- When a breaker trips, its handle must fall from ON to OFF by itself, through 75°, and reset the latch on the way. This spring drives it.
- It needs about 5 N·mm at ON, and 2.5 N·mm must be left at OFF.
- It lies round a hub of up to 4.2 mm diameter on the handle's axis, between two faces 2.4 mm apart.
- Angles count from straight out of the breaker's front, upwards positive. One fixed peg, 1.6 mm thick, stands 3.5 mm behind the axis and 5 mm above it.
- A second 1.6 mm peg moves with the handle, 4.6 mm from the axis: at 251° in ON and 176° in OFF.
- Seen from the front, the fixed peg stands at the right-hand face of the gap and the moving one on the left-hand face. Each reaches at least 1 mm into the gap.
- Dry, in a closed case.
- Ten per board, half a million a year.

A torque about the handle's own axis, in a gap of 2.4 mm, points to a flat torsion spring wound from spring wire.

- The wire is 0.35 mm. At ON the mean diameter is 5 mm, with 5.08 turns. The legs bend too, and count as (5 + 3) / (3 x π x 5) = 0.17 turns more. The rate is 206,000 x 0.35⁴ / (64 x 5 x 5.25) = 1.84 N·mm per radian.
- It is wound up by 80° at OFF and 155° at ON, which gives 2.6 and 5 N·mm.
- The program draws it free, as it is coiled: 4.65 turns of 5.46 mm mean diameter, with the moving leg 155° short of its place at ON. Coiled to the shape that it has at ON, it would give no torque there.
- The stress at ON is 32 x 5 / (π x 0.35³) = 1,190 MPa, about half of what such thin spring wire bears.
- The turns lie almost closed, and the coil is 2.3 mm long. Their pitch is 0.415 mm when free and 0.38 mm at ON. Coiled at 0.38 mm, they would come to 4.65 x 0.38 / 5.08 = 0.348 mm at ON, less than the wire, and rub. Wire of 0.4 mm would need 6.08 x 0.4 = 2.43 mm, more than the gap.
- Closing the breaker tightens the coil. Even then it is 4.65 mm inside and clears the hub.
- The straight legs, 6 and 4 mm long, run 1 mm past the middles of their pegs, so they cannot slip off.

CAD program (CadQuery, mm):

```python
"""Handle spring, drawn free, as it is coiled. In the breaker it lies wound up.
Z is the handle's axis and points left, seen from the breaker's front; X points to the breaker's back and Y down. The fixed leg lies at z = 0."""

import cadquery as cq

HANDLE_SPRING_R = 2.5
HANDLE_SPRING_WIRE = 0.35
HANDLE_SPRING_PITCH = 0.38
HANDLE_SPRING_WIND, HANDLE_SPRING_LEGS = 1830, (6, 4)  # degrees; fixed and moving leg
HANDLE_SPRING_WOUND_UP = 155  # degrees from free to ON; radius, pitch and wind above are those at ON


def wound_wire(r, pitch, turns, d, legs):
    """A right-handed coil about Z that starts on +X, with a straight, level leg at each end."""
    steps = round(2 * turns)
    rise, turn = pitch * turns / steps, 360 * turns / steps
    piece = cq.Wire.makeHelix(pitch, rise, r).Edges()[0]
    coil = [piece.moved(cq.Location((0, 0, k * rise), (0, 0, 1), k * turn)) for k in range(steps)]

    edges, tips = list(coil), []
    ends = (coil[0].startPoint(), coil[-1].endPoint())
    outwards = (coil[0].tangentAt(0) * -1, coil[-1].tangentAt(1))
    for end, outward, leg in zip(ends, outwards, legs):
        level = cq.Vector(outward.x, outward.y, 0).normalized()
        knee = end + (outward + level) * (d / 4)
        tip = knee + level * (leg - d / 2)
        if not tips:
            edges = [
                cq.Edge.makeLine(tip, knee),
                cq.Edge.makeTangentArc(knee, level * -1, end),
            ] + edges
        else:
            edges += [cq.Edge.makeTangentArc(end, outward, knee), cq.Edge.makeLine(knee, tip)]
        tips.append(cq.Plane(origin=tip, normal=level))

    path = cq.Wire.assembleEdges(edges)
    return cq.Workplane(tips[0]).circle(d / 2).sweep(path, transition="transformed")


wind = HANDLE_SPRING_WIND - HANDLE_SPRING_WOUND_UP
spread = HANDLE_SPRING_WIND / wind  # the same wire in fewer turns, so each is wider and has a longer pitch, at the same slope

result = wound_wire(
    HANDLE_SPRING_R * spread,
    HANDLE_SPRING_PITCH * spread,
    wind / 360,
    HANDLE_SPRING_WIRE,
    HANDLE_SPRING_LEGS,
)
```
